Between a small motor and the output gear of a toy's drive, this gear turns freely on a fixed 1 mm steel pin, at up to 4,400 rpm. Measured along the pin from the housing's first face, the output gear (44 teeth, module 0.3, 20 degrees, profile shift -0.45) lies at 0.45 to 2.35 mm, 7.95 mm away; the motor's pinion (9 teeth, shift +0.45) lies at 2.15 to 4.45 mm, 6.9 mm away; the second face is at 4.65 mm. The output shaft, 4.1 mm thick, runs on past the output gear. A stalled motor puts 12 N mm on the output gear, and a sudden block may briefly reach 120 N mm, where a clutch slips at the latest; 200,000 gears a year, running dry.

The centre distances settle the teeth: 53 - 44 = 9 for the output gear and 46 - 9 = 37 for the pinion. Both rows are one PA6 moulding and lie in the same half of the mould, so they run true to each other.

Nine teeth would be undercut, so that row is shifted by +0.45 and the wheel by -0.45, to suit their partners. The wheel is 11.4 mm across and passes the shaft by 0.2 mm. It is 1.5 mm wide and starts 0.4 mm beyond the output gear's face. The small row runs the full width of the output gear.

At stall a small tooth carries 12 / 6.6 = 1.8 N, and its root 1.8 x 0.66 x 6 / (1.9 x 0.47²) = 17 MPa. At 120 N mm it would be about 170 MPa, more than nylon stands. Whether the motor's light rotor can reach that must be tested.

The bore is 1.06 mm, and a short hub leaves 0.15 mm of end play at either face.

The model, in CadQuery:

```python
"""Compound gear. z runs along the pin from the housing's first face, which lies at z = -1.65."""

import math
import cadquery as cq

WALL = 0.9
DRAFT = 0.75
MODULE = 0.3
PINION_TEETH = 9
WHEEL_TEETH = 37
SHIFT, BACKLASH, PINION_ADDENDUM, DEDENDUM = 0.45, 0.07, 0.9, 1.3
CASE_BACK = 3.9
OUTPUT_FACE = (-1.2, 0.7)
WHEEL_FACE = (1.1, 2.6)
PIN_D = 1
PIN_PLAY = 0.03
END_PLAY = 0.15


def polar(r, angle):
    return r * math.cos(math.radians(angle)), r * math.sin(math.radians(angle))


def lean(height, angle=DRAFT):
    return height * math.tan(math.radians(angle))


def post(d, z0, z1):
    """A round boss or core pin, d across at its tip z1 and drafted toward its root z0."""
    profile = [(0, z0), (d / 2 + lean(abs(z1 - z0)), z0), (d / 2, z1), (0, z1)]
    return cq.Workplane("XZ").polyline(profile).close().revolve(360, (0, 0, 0), (0, 1, 0))


def gear(teeth, shift, z):
    """An involute outline at height z, 20 degrees, with a tooth on +x. The wheels give up most of the backlash, so that the pinions keep their tips."""
    addendum, backlash = (PINION_ADDENDUM, 0.02) if teeth == PINION_TEETH else (1, BACKLASH - 0.02)
    pitch, pressure = MODULE * teeth / 2, math.radians(20)
    base, root, tip = pitch * math.cos(pressure), pitch + MODULE * (shift - DEDENDUM), pitch + MODULE * (shift + addendum)
    thick = MODULE * (math.pi / 2 + 2 * shift * math.tan(pressure)) - backlash

    def half(r):
        roll = math.acos(min(base / r, 1))
        return math.degrees(thick / 2 / pitch + math.tan(pressure) - pressure - math.tan(roll) + roll)

    flank = [base, (base + tip) / 2, tip]
    step = 360 / teeth
    outline = cq.Workplane("XY", origin=(0, 0, z)).moveTo(*polar(base, -half(base)))
    for a in (k * step for k in range(teeth)):
        rising, falling = [polar(r, a - half(r)) for r in flank], [polar(r, a + half(r)) for r in flank[::-1]]
        if a > 0:
            outline = outline.lineTo(*rising[0])
        outline = (
            outline.threePointArc(rising[1], rising[2])
            .lineTo(*falling[0])
            .threePointArc(falling[1], falling[2])
            .lineTo(*polar(root, a + half(root)))
            .lineTo(*polar(root, a + step - half(root)))
        )
    return outline.close()


z0, z1 = WHEEL_FACE
wheel = (
    gear(WHEEL_TEETH, -SHIFT, z0).extrude(z1 - z0)
    .union(gear(PINION_TEETH, SHIFT, z0).extrude(OUTPUT_FACE[0] - 0.3 - z0))
    .union(post(2.6, z1, CASE_BACK - WALL - END_PLAY))
    .faces(">Z").workplane(origin=(0, 0, 0))
    .hole(PIN_D + 2 * PIN_PLAY)
)

result = wheel
```
